- Sits on a servo motor's shaft and drives the wheel of a robot's wrist.
- Datum: the motor's flange, with the shaft pointing down. The shaft is 24 mm in diameter, starts at a shoulder 5 mm below the flange and ends at 45 mm. It has an 8 x 7 x 25 key and an M8 thread in its end.
- A 32 mm washer, 4 mm thick, and an M8 cap screw hold the part on.
- The wheel has 90 teeth of module 2, 20°, with its axis 140 mm away. Its teeth lie 41 to 61 mm below the flange.
- Motor and pinion go in together through a 110 mm bore, which ends 65 mm below the flange.
- 24 N m peak, 3,780 rpm, reversing; grease.
- We need 300 a year, and flank grinding is bought in.

The wheel and the centre distance call for 50 teeth. Their tips measure 104 mm, so the pinion passes the 110 mm bore on the motor and can be fitted on the bench.

The wheel sits mostly below the shaft's end. The teeth therefore hang at the bottom of a 46 mm hub, from 40 to 62 mm below the flange, and overlap the wheel by 1 mm on each side. A 34 mm recess under the bore takes washer and screw. The screw's head stays 4 mm inside, clear of the floor.

The hub bears on the shaft's shoulder, and the end screw clamps it there. The key carries 24 N m / 12 mm = 2 kN, about 36 MPa on its flank.

16MnCr5 is turned, broached, hobbed and case-hardened, since a small gear at this speed wears first. The bore is ground in our shop, and the flanks by a gear shop.

The part in CadQuery (millimetres):

```python
"""Wrist pinion."""

import cadquery as cq
from math import acos, cos, degrees, pi, radians, sin, tan

MODULE, TEETH, FACE = 2, 50, 20
SHAFT, REACH, KEY_WIDTH = 24, 45, 8
BACKLASH, SHAFT_SHOULDER = 0.12, 5
WRIST_MOTOR_Z = 5
WRIST_GEAR_Z = -56
PINION_REACH = WRIST_MOTOR_Z - WRIST_GEAR_Z + 1
KEYWAY = 3.3  # depth in the hub, DIN 6885


def polar(radius, angle):
    return radius * cos(radians(angle)), radius * sin(radians(angle))


def tooth_gaps(module, teeth, z, height):
    """The gaps of an involute wheel, 20 degrees, with a tooth on +x."""
    pitch = module * teeth / 2
    base, root, top = pitch * cos(radians(20)), pitch - 1.25 * module, pitch + 1.2 * module

    def half_gap(r):
        roll = acos(min(base / r, 1))
        return degrees((pi * module / 2 + BACKLASH) / (2 * pitch) + tan(roll) - roll - tan(radians(20)) + radians(20))

    radii = [root + (top - root) * k / 4 for k in range(5)]
    right = [polar(r, -half_gap(r)) for r in radii]
    left = [polar(r, half_gap(r)) for r in reversed(radii)]
    gap = (
        cq.Workplane("XY", origin=(0, 0, z))
        .spline(right)
        .lineTo(*left[0])
        .spline(left[1:], includeCurrent=True)
        .close()
        .extrude(height)
        .val()
    )
    return cq.Workplane("XY").polarArray(0, 180 / teeth, 360, teeth).eachpoint(lambda loc: gap.moved(loc))


def pinion_blank(length):
    """z = 0 is the motor's flange; the end washer and screw lie in a recess under the teeth."""
    tip, hub, bore, recess = MODULE * (TEETH + 2) / 2, SHAFT / 2 + 11, SHAFT / 2, SHAFT / 2 + 5
    floor, teeth = -REACH - 1, FACE + 2 - length
    profile = [
        (bore, floor), (recess, floor), (recess, -length), (tip, -length), (tip, teeth), (hub, teeth), (hub, -SHAFT_SHOULDER - 1),
        (hub - 1, -SHAFT_SHOULDER), (bore + 0.6, -SHAFT_SHOULDER), (bore, -SHAFT_SHOULDER - 0.6),
    ]
    return cq.Workplane("XZ").polyline(profile).close().revolve(360, (0, 0, 0), (0, 1, 0))


keyway = (
    cq.Workplane("XY", origin=(0, 0, -REACH - 2))
    .box(SHAFT / 2 + KEYWAY, KEY_WIDTH, REACH + 2, centered=(False, True, False))
)

result = (
    pinion_blank(PINION_REACH)
    .cut(keyway)
    .cut(tooth_gaps(MODULE, TEETH, -PINION_REACH, FACE + 2))
)
```
